An electrostatic chuck holds a 150 mm wafer against helium at 1.3 kPa with two flat electrodes at +1.5 and -1.5 kV, bonded into 0.5 mm deep pockets in alumina and covered by another 0.5 mm of alumina; one design must serve both polarities, 60 a year. From the chuck's axis, the ceramic is 146 mm across with a flat at 67 mm, three 3.5 mm lift-pin holes lie at 18 mm radius, and a 5.2 mm helium hole lies at 47 mm radius toward the flat, with a 3 mm supply rod at the same radius 17° to each side of it. Every electrode edge has to stay 4 mm from the rim and from the pin and helium holes, and the chuck works from -20 to +40 °C.

Pull grows with area, so each pole fills most of the room that the 4 mm rule leaves: half a ring from 24 to 69 mm radius, cut off at 63 mm beside the chuck's flat. The poles stand 14 mm apart, since the helium hole passes between them, with 4.4 mm on each side.

Together they cover about 11,700 mm². Under 0.5 mm of alumina, 1.5 kV pulls with 3.8 kPa, or 2.5 kPa averaged over the wafer, nearly twice the helium's push.

I use 0.5 mm Kovar foil, which fills the pocket's depth. It expands nearly like alumina; copper would shrink more than twice as much in the cold and strain the bond.

The four corners at the gap are rounded to 3 mm, because sharp ones concentrate the field. A 3.1 mm hole takes the rod, which is welded in. Laser cutting needs no tool, and the same foil turned over is the other pole.

CAD program (FreeCAD, mm):

```python
"""Chuck pole. Turned over, the same foil is the other pole."""

from math import cos, radians, sin, sqrt

import FreeCAD as App
import Part
from FreeCAD import Vector

CHUCK_FLAT = 67
POLE_T = 0.5
POLE_R = (24, 69)
POLE_GAP = 14
POLE_ANGLES = (-73, -107)
POLE_ROD_D = 3
BRAZE_GAP = 0.1
POLE_FLAT = CHUCK_FLAT - 4
SERVICE_R = 47


def polar(r, angle, z=0):
    return Vector(r * cos(radians(angle)), r * sin(radians(angle)), z)


def pole_outline():
    """The half ring on +x."""
    x = POLE_GAP / 2
    y_in = sqrt(POLE_R[0] ** 2 - x ** 2)
    y_out = sqrt(POLE_R[1] ** 2 - x ** 2)
    x_flat = sqrt(POLE_R[1] ** 2 - POLE_FLAT ** 2)

    inner_low = Vector(x, -y_in, 0)
    inner_high = Vector(x, y_in, 0)
    outer_high = Vector(x, y_out, 0)
    flat_end = Vector(x_flat, -POLE_FLAT, 0)
    flat_start = Vector(x, -POLE_FLAT, 0)

    return Part.Face(Part.Wire([
        Part.Arc(inner_low, Vector(POLE_R[0], 0, 0), inner_high).toShape(),
        Part.LineSegment(inner_high, outer_high).toShape(),
        Part.Arc(outer_high, Vector(POLE_R[1], 0, 0), flat_end).toShape(),
        Part.LineSegment(flat_end, flat_start).toShape(),
        Part.LineSegment(flat_start, inner_low).toShape(),
    ]))


pole = pole_outline().extrude(Vector(0, 0, POLE_T))

# the four upright edges along the gap
corners = [
    e for e in pole.Edges
    if abs(e.CenterOfMass.x - POLE_GAP / 2) < 1e-3
    and abs(e.CenterOfMass.z - POLE_T / 2) < 1e-3
]
pole = pole.makeFillet(3, corners)

rod_hole = Part.makeCylinder(
    (POLE_ROD_D + BRAZE_GAP) / 2, POLE_T + 2, polar(SERVICE_R, POLE_ANGLES[0], -1)
)

result = pole.cut(rod_hole)
Part.show(result)
```
